- Half of the removable skin round a lifting column, left or right. It keeps fingers, glass splinters and water off screw and rods. One half comes off each year for greasing, with deck and cap left in place.
- Datum: the column's vertical axis at mid-height.
- Deck and cap: 352 mm apart; the cap is 120 mm square.
- End plates at top and bottom: 114.4 mm wide, rear faces 57.5 mm behind the axis. Each has M4 threads there, 30 and 46 mm to either side, 166 mm above or below the datum.
- Front: an arm 46 mm wide travels up and down through an opening between the halves. A 70 mm wide bellows closes it from inside.
- A sheet-steel bellows guide is welded to the inside of the front, 39 to 53 mm from the middle.
- Visible, touched by hand, wiped with alcohol.
- 200 a year.

A half that comes off under a fixed cap has to slide out sideways. So each is a U, open toward the middle, and 351.2 mm high, which leaves 0.4 mm at deck and cap for coating and movement.

- **Make:** 1.5 mm DC01, laser cut, with two bends, which suits 200 a year without tools. White powder coat stands the wiping. Edges that a hand meets are broken 0.3 mm first.
- **One shape for both sides:** the holes are symmetrical about mid-height, so a left half turned over is a right half.
- **Front lip:** ends 25 mm from the middle. The 50 mm opening clears the arm by 2 mm on each side, and the bellows reaches 10 mm behind each lip.
- **Rear:** four 4.5 mm holes. All screws are at the back, so the front stays smooth. The halves stop 0.2 mm short of the middle and do not push each other off their seats.
- **Width:** 118 mm outside, which clears the end plates by 0.3 mm a side and stays under the cap.

The part in build123d (millimetres):

```python
"""Column cover. One half of the column's skin."""

from build123d import *

CLEARANCE = {3: 3.4, 4: 4.5, 5: 5.5, 6: 6.6, 8: 9}
SHEET = 1.5
SHEET_EDGE = 0.3  # brushed off the large panels' cut edges where a hand meets them
SEAM_GAP = 0.2  # from each half's rear edge to the middle
COLUMN_W = 118
COLUMN_H = 352
COLUMN_SLOT = 50
COVER_H = COLUMN_H - 0.8
END_PLATE_T = 20
COVER_SCREW_X, END_SCREW_SPAN = (30, 46), COLUMN_H - END_PLATE_T
REAR = (0, 1, 0)
UNDER = (Align.CENTER, Align.CENTER, Align.MAX)


def facing(way, *points):
    """Places on a face that looks that way."""
    return [Plane(point, (0, 1, 0) if way[0] else (1, 0, 0), way).location for point in points]


def drill(places, diameter, depth):
    with Locations(*places):
        Cylinder(diameter / 2, depth, align=UNDER, mode=Mode.SUBTRACT)


def folded(plane, thickness, corners):
    """Section of a folded sheet along its middle line; the inside radius is one thickness."""
    with BuildSketch(plane) as section:
        with BuildLine():
            FilletPolyline(*corners, radius=1.5 * thickness)
        trace(line_width=thickness)
    return section.sketch


def cover_line():
    middle = (COLUMN_W - SHEET) / 2
    return [(COLUMN_SLOT / 2, -middle), (middle, -middle), (middle, middle), (SEAM_GAP, middle)]


with BuildPart() as cover:
    extrude(folded(Plane.XY, SHEET, cover_line()), COVER_H / 2, both=True)
    lips = cover.faces().filter_by(Axis.X).sort_by(Axis.X)[:2]
    ends = cover.faces().filter_by(Axis.Z)
    chamfer((lips + ends).edges().filter_by(lambda edge: edge.length > 1.5 * SHEET), SHEET_EDGE)
    # The halves meet and are screwed on at the rear
    drill(facing(REAR, *[(x, COLUMN_W / 2, side * END_SCREW_SPAN / 2) for x in COVER_SCREW_X for side in (-1, 1)]), CLEARANCE[4], SHEET)

result = cover.part
```
